Between the body of a spraying drone and its removable canopy runs a 2 mm gap, held by hard stops, and this seal must keep spray and dust from getting through it. Measured from the body's centre with x toward the nose, the rim's outer corners in one quadrant are (166, 42), (157.5, 55.2), (126.5, 108.9), (62, 134) and (31, 164) mm, mirrored into the other three; the rim is 2.8 mm wide and the canopy's edge about 2.2, flush on the outside, and two round antenna leads, 3.5 mm thick, cross in straight-sided notches 3.6 mm wide, with their tops level with the rim. Posts inside the rim leave 5 mm of room at the six arm faces, the canopy comes off often for service, and 3,000 seals are needed a year.

A soft seal suits a gap set by stops, because it needs little force from the canopy's screws. I take 3 mm closed-cell EPDM foam, as open cells would let spray soak through at this squeeze: in the 2 mm gap it is squeezed by a third, which also presses it over the tops of the two leads. The foam alone doesn't seal beside them: between each round lead and its notch's straight sides are grooves up to 1.75 mm deep, and the foam can expand only 1 mm into them. Nor does it reach the 0.1 mm of play under each lead. So each lead is pressed into a bead of silicone sealant in its notch, and the grooves are filled and wiped level with the rim. I take a neutral-cure silicone, which gives off no acid to attack the electronics, and the seal is laid on once it has cured. The canopy still lifts off freely, but whoever changes a lead must peel the seal up there, cut the sealant out and lay it anew.

The strip is 3.5 mm wide. That covers the whole 2.8 mm rim and the canopy's edge, with some to spare inward for misplacement, and still passes the posts with more than 1 mm to spare.

It is cut from sheet on a steel-rule die as one closed ring that follows the rim's corners. A strip laid round the rim would waste less foam but would leave a butt joint and have to be bent round twenty corners by hand. The ring is glued to the rim, so that it stays in place when the canopy is lifted off.

The model, in CadQuery:

```python
"""Gasket."""

import math
import cadquery as cq

FACE_R, FACE_HALF = 164, 31
NOSE_X, NOSE_HALF = 166, 42
NOTCH = (62, 134)
GASKET_T = 3
GASKET_W = 3.5


def sin(a):
    return math.sin(math.radians(a))


def cos(a):
    return math.cos(math.radians(a))


def turned(point, angle):
    return (point[0] * cos(angle) - point[1] * sin(angle), point[0] * sin(angle) + point[1] * cos(angle))


def anticlockwise(points):
    area = sum(a[0] * b[1] - b[0] * a[1] for a, b in zip(points, points[1:] + points[:1]))
    return points if area > 0 else points[::-1]


def inset(points, by):
    """A polygon with every side moved inward."""
    points, moved = anticlockwise(points), []
    for a, b, c in zip(points[-1:] + points[:-1], points, points[1:] + points[:1]):
        n, m = (cq.Vector(p[1] - q[1], q[0] - p[0]).normalized() for p, q in ((a, b), (b, c)))
        step = (n + m) * (by / (1 + n.dot(m)))
        moved.append((b[0] + step.x, b[1] + step.y))
    return moved


def all_round(quarter):
    half = quarter + [(-x, y) for x, y in quarter[::-1]]
    return half + [(-x, -y) for x, y in half]


RIM_QUARTER = [(NOSE_X, NOSE_HALF), turned((FACE_R, -FACE_HALF), 30), turned((FACE_R, FACE_HALF), 30), NOTCH, (FACE_HALF, FACE_R)]
RIM = all_round(RIM_QUARTER)

# Laid on after the two antenna leads are bedded in sealant, level with the rim
gasket = (
    cq.Workplane("XY")
    .polyline(RIM).close()
    .polyline(inset(RIM, GASKET_W)).close()
    .extrude(GASKET_T)
)

result = gasket
```
